- A visible front panel beside the scanner of a hospital transport vehicle. It carries sensors and holds up one front corner of the plastic nose cover.
- Its face looks 18° outward. Measure along the face from its outer end, and up from the steel shelf it stands on. About 225 mm is free along the face, up to the scanner's space.
- Two ultrasonic sensors, M18, at 99 and 137 mm along, 49 mm up. One M12 service socket at 62 mm, 51 mm up. All are held by nuts from behind.
- Shelf threads: M4 at 42 and 188 mm along, 12 mm behind the face.
- Cover's post: underside 91 mm up, 172.6 mm along, 33.7 mm ahead of the face, with an M5 thread from below. It presses down with 90 N when someone hits the stop button.
- The cover's lower edge hangs in front, 82 mm up; no gap may show.
- Wiped with disinfectant, bumped by shoes. 120 a year.

Disinfectant and shoes rule out paint here, so the panel is bare stainless sheet, 2 mm, laser cut with three bends. A changed sensor then costs only a changed cutting file.

The face ends 86 mm above the shelf, 4 mm higher than the cover's lower edge in front of it, which closes the view. At the inner end a 23 mm return stiffens the free edge.

A foot turns 18 mm backward at the bottom and takes the two M4 screws out of sight. A tab turns forward at the top, 45 mm wide and 46 mm long, and the cover's post stands on it. At the bend, 90 N × 33.7 mm is 3 N m on 30 mm³, about 100 MPa, half of what the sheet bears before it yields.

The tab's hole is 6.6 mm for an M5 screw, so the formed cover need not be exact. The fittings' holes are 0.3 mm over their threads.

CAD program (CadQuery, mm):

```python
"""Right panel, placed as in the vehicle: x and y from the vehicle's middle, y forward, z up from the ground.
The shelf's top is at z = 54, and the face's outer end at x = -294, y = 655."""

import cadquery as cq

COVER_POST_AT = (140, 740)
COVER_POST_Z = 145
SHELF_Z = 54
PANEL_PLAN, PANEL_T, PANEL_TOP = [(294, 655), (86, 722), (73, 703)], 2, 140
PANEL_FOOT, PANEL_SCREWS = (32, 200, 18), [(42, -12), (188, -12)]  # along the panel and behind it
PANEL_TAB = (150, 195, 46)  # along the panel and in front of it, under a cover post
FITTING_HOLES = {"Ultrasonic sensor": 18.3, "Service socket": 12.3}
RIGHT_FITTINGS = [("Service socket", 62, 105), ("Ultrasonic sensor", 99, 103), ("Ultrasonic sensor", 137, 103)]
CLEAR = {4: 4.5, 6: 6.6}  # ISO 273


def folded(points, t, r):
    """The section of a sheet with one bend. The points run along one face, the metal lies to their left, and r is the inside radius of the bend."""
    a, b, c = [cq.Vector(x, y, 0) for x, y in points]
    way1, way2 = (b - a).normalized(), (c - b).normalized()
    left1, left2 = [cq.Vector(-w.y, w.x, 0) for w in (way1, way2)]
    corner = b + (left1 + left2) * (t / (1 + left1.dot(left2)))
    outline = [a, b, c, c + left2 * t, corner, a + left1 * t, a]
    outer, inner = (b, corner) if way1.cross(way2).z > 0 else (corner, b)
    return (
        cq.Sketch()
        .polygon([(p.x, p.y) for p in outline])
        .vertices(cq.selectors.NearestToPointSelector(inner.toTuple()))
        .fillet(r)
        .reset()
        .vertices(cq.selectors.NearestToPointSelector(outer.toTuple()))
        .fillet(r + t)
        .reset()
    )


side = -1
fittings = RIGHT_FITTINGS

# The outer face of the panel: x along it from its outer end, y forward, z up from the floor.
(x0, y0), (x1, y1) = PANEL_PLAN[:2]
panel_face = cq.Plane(origin=(side * x0, y0, 0), xDir=(x0 - x1, y1 - y0, 0), normal=(0, 0, 1))


def across(along):
    """The plane square to the panel: x forward, y up."""
    return cq.Plane(
        origin=panel_face.toWorldCoords((along, 0, 0)), xDir=panel_face.yDir, normal=panel_face.xDir
    )


def on_panel(along, z):
    """The plane of the panel's outer face, looking forward."""
    return cq.Plane(
        origin=panel_face.toWorldCoords((along, 0, z)), xDir=panel_face.xDir, normal=panel_face.yDir
    )


foot_top = SHELF_Z + 2 * PANEL_T + 1
plan = [(side * x, y) for x, y in PANEL_PLAN][::side]
panel = (
    cq.Workplane("XY", origin=(0, 0, foot_top))
    .placeSketch(folded(plan, PANEL_T, PANEL_T))
    .extrude(PANEL_TOP - foot_top)
)

start, end, deep = PANEL_FOOT
foot = (
    cq.Workplane(across((start + end) / 2))
    .placeSketch(folded([(-deep, SHELF_Z), (0, SHELF_Z), (0, foot_top)], PANEL_T, PANEL_T))
    .extrude((end - start) / 2, both=True)
)
screws = cq.Workplane(panel_face).pushPoints(PANEL_SCREWS).circle(CLEAR[4] / 2).extrude(PANEL_TOP)
panel = panel.union(foot).cut(screws)

start, end, reach = PANEL_TAB
tab_z = COVER_POST_Z - PANEL_T
tab = (
    cq.Workplane(across((start + end) / 2))
    .placeSketch(folded([(0, PANEL_TOP), (0, tab_z), (reach, tab_z)], PANEL_T, PANEL_T))
    .extrude((end - start) / 2, both=True)
)
post_hole = (
    cq.Workplane("XY")
    .center(side * COVER_POST_AT[0], COVER_POST_AT[1])
    .circle(CLEAR[6] / 2)
    .extrude(2 * COVER_POST_Z)
)
panel = panel.union(tab).cut(post_hole)

for fitting, along, z in fittings:
    panel = panel.cut(
        cq.Workplane(on_panel(along, z)).circle(FITTING_HOLES[fitting] / 2).extrude(-2 * PANEL_T)
    )

result = panel
```
